Each arm of a six-rotor sprayer drone begins with this member, which carries a rotor's lift of up to 137 N, acting 805 mm from the craft's centre, from a folding joint back to the body. Along the arm from that centre, a 35 mm bore clamp grips it from 92 to 156 mm and the joint's 34.85 mm socket takes it from 360 mm to a floor at 400.5 mm; screw tips of 3 mm enter from above at 124 and 368 mm to fix its position and turn. Two supply leads and a signal lead run inside, with a 15.6 × 8.2 mm plug and some coiled slack, spray and rain reach the outside, and the yearly need is 1,200.

Bending at the body clamp's outer edge decides the section: 137 × (805 − 156) mm = 89 N m. A 35 × 1.5 mm tube has a section modulus of 1,268 mm³, so the stress is 70 MPa, low for 6061-T6. Its 32 mm bore leaves ample room for the plug and the coiled leads.

Drawn tube is not round or exact enough for a socket that must pinch evenly. The outer 40.5 mm is therefore turned to 34.8 mm, with a 0.5 mm chamfer to lead it in; 1.4 mm of wall remains. At the socket's mouth the moment has dropped to 61 N m, which gives 52 MPa there.

The tube is sawn to 308 mm and stops 0.5 mm short of the socket's floor, so a long cut does no harm. Two 3.1 mm holes take the screw tips. Both are on top, where lift puts the wall in compression. Anodising follows drilling, so the holes are coated too.

The model, in CadQuery:

```python
"""Inner tube. x runs outward along its axis from the inner end, which lies 92 mm from the craft's centre; z is up."""

import cadquery as cq

FOLD_R = 408  # centre to the fold joint
LEAD_IN = 0.5  # chamfer on what is pushed together
TUBE_D, TUBE_WALL = 35, 1.5
INNER_FROM, INNER_TO = 92, 400
SIZED_D = 34.8  # the end of each tube is turned to fit its half of the fold joint
LOCATE_D = 3.1
TUBE_FLOAT = 0.5
SADDLE_L = 64
ROOT_LOCATE_R = INNER_FROM + SADDLE_L / 2
HINGE_IN = 48
PINCH_FROM = 8


def sized_end(end, way, length):
    """A tube's end as turned: corners (radius, x) from the end face inward."""
    return [(SIZED_D / 2 - LEAD_IN, end), (SIZED_D / 2, end + way * LEAD_IN), (SIZED_D / 2, end + way * length), (TUBE_D / 2, end + way * (length + LEAD_IN))]


INNER_LOCATE_X = PINCH_FROM - HINGE_IN
INNER_HOLES = [(ROOT_LOCATE_R - INNER_FROM, LOCATE_D), (FOLD_R + INNER_LOCATE_X - INNER_FROM, LOCATE_D)]
INNER_SIZED = sized_end(INNER_TO - INNER_FROM, -1, INNER_TO - FOLD_R + HINGE_IN + TUBE_FLOAT)
length = INNER_TO - INNER_FROM
sized = INNER_SIZED
holes = INNER_HOLES

bore, far = TUBE_D / 2 - TUBE_WALL, length - sized[0][1]
tube = (
    cq.Workplane("XY")
    .polyline([(x, r) for r, x in (*sized, (TUBE_D / 2, far), (bore, far), (bore, sized[0][1]))])
    .close()
    .revolve(360, (0, 0, 0), (1, 0, 0))
)
for x, d in holes:
    tube = tube.cut(cq.Workplane("XY", origin=(x, 0, TUBE_D / 2)).circle(d / 2).extrude(3, both=True))

result = tube
```
